Please design the lid for the service openings in an armoured carrier's belly. A mechanic lying underneath takes it off to reach hydraulic valves or pumps.

Datum is the opening's centre, on the underside of the 10 mm belly plate. The opening is 440 × 260 mm with 30 mm corner radii. Round it are six M10 tapped holes, at 238, 0 and −238 mm along and 148 mm to each side. The belly is 340 mm above the ground, and nothing may hang lower than 315 mm.

The lid keeps out mud and takes knocks from stones. It is not meant to carry the machine. One person must be able to hold it up while starting the screws. Yearly need: 24.

A flat plate laid on from below does the job, so it is laser-cut S355 with no bends.

It laps the opening by 36 mm all round, which makes it 512 × 332 mm. The screws then sit in the middle of the lap, 18 mm from the lid's edge. The corner radius is also 18 mm, concentric with the corner screws. The holes are 11 mm, so the lid goes on without a struggle when the threads are dirty.

At 6 mm thick it weighs 0.512 × 0.332 × 0.006 × 7,850 = 8 kg, which one person can hold overhead with one hand. With M10 heads the lowest point is about 328 mm above the ground.

The price of the low weight is that the lid will dent if the machine settles on a large stone. It is then a flat piece to straighten or cut again.

The part in OpenSCAD (millimetres):

```openscad
// Belly cover.

$fn = 96;

eps = 0.01;

SIDES = [-1, 1];  // left, right
CLEAR_10 = 11;  // clearance hole, ISO 273
BELLY_HATCH = [440, 260];
BELLY_LAP = 36;
BELLY_COVER_T = 6;
BELLY_COVER_R = 18;

BELLY_BOLTS = [
    for (u = [-1, 0, 1], v = SIDES)
        [u * (BELLY_HATCH[0] + BELLY_LAP) / 2, v * (BELLY_HATCH[1] + BELLY_LAP) / 2]
];

module rectangle_rounded(size, r) {
    offset(r = r)
        square([size[0] - 2 * r, size[1] - 2 * r], center = true);
}

module holes(d, centres) {
    for (c = centres)
        translate([c[0], c[1], -BELLY_COVER_T - eps])
            cylinder(d = d, h = BELLY_COVER_T + 2 * eps);
}

module cover() {
    difference() {
        translate([0, 0, -BELLY_COVER_T])
            linear_extrude(height = BELLY_COVER_T)
                rectangle_rounded([for (size = BELLY_HATCH) size + 2 * BELLY_LAP], BELLY_COVER_R);
        holes(CLEAR_10, BELLY_BOLTS);
    }
}

cover();
```
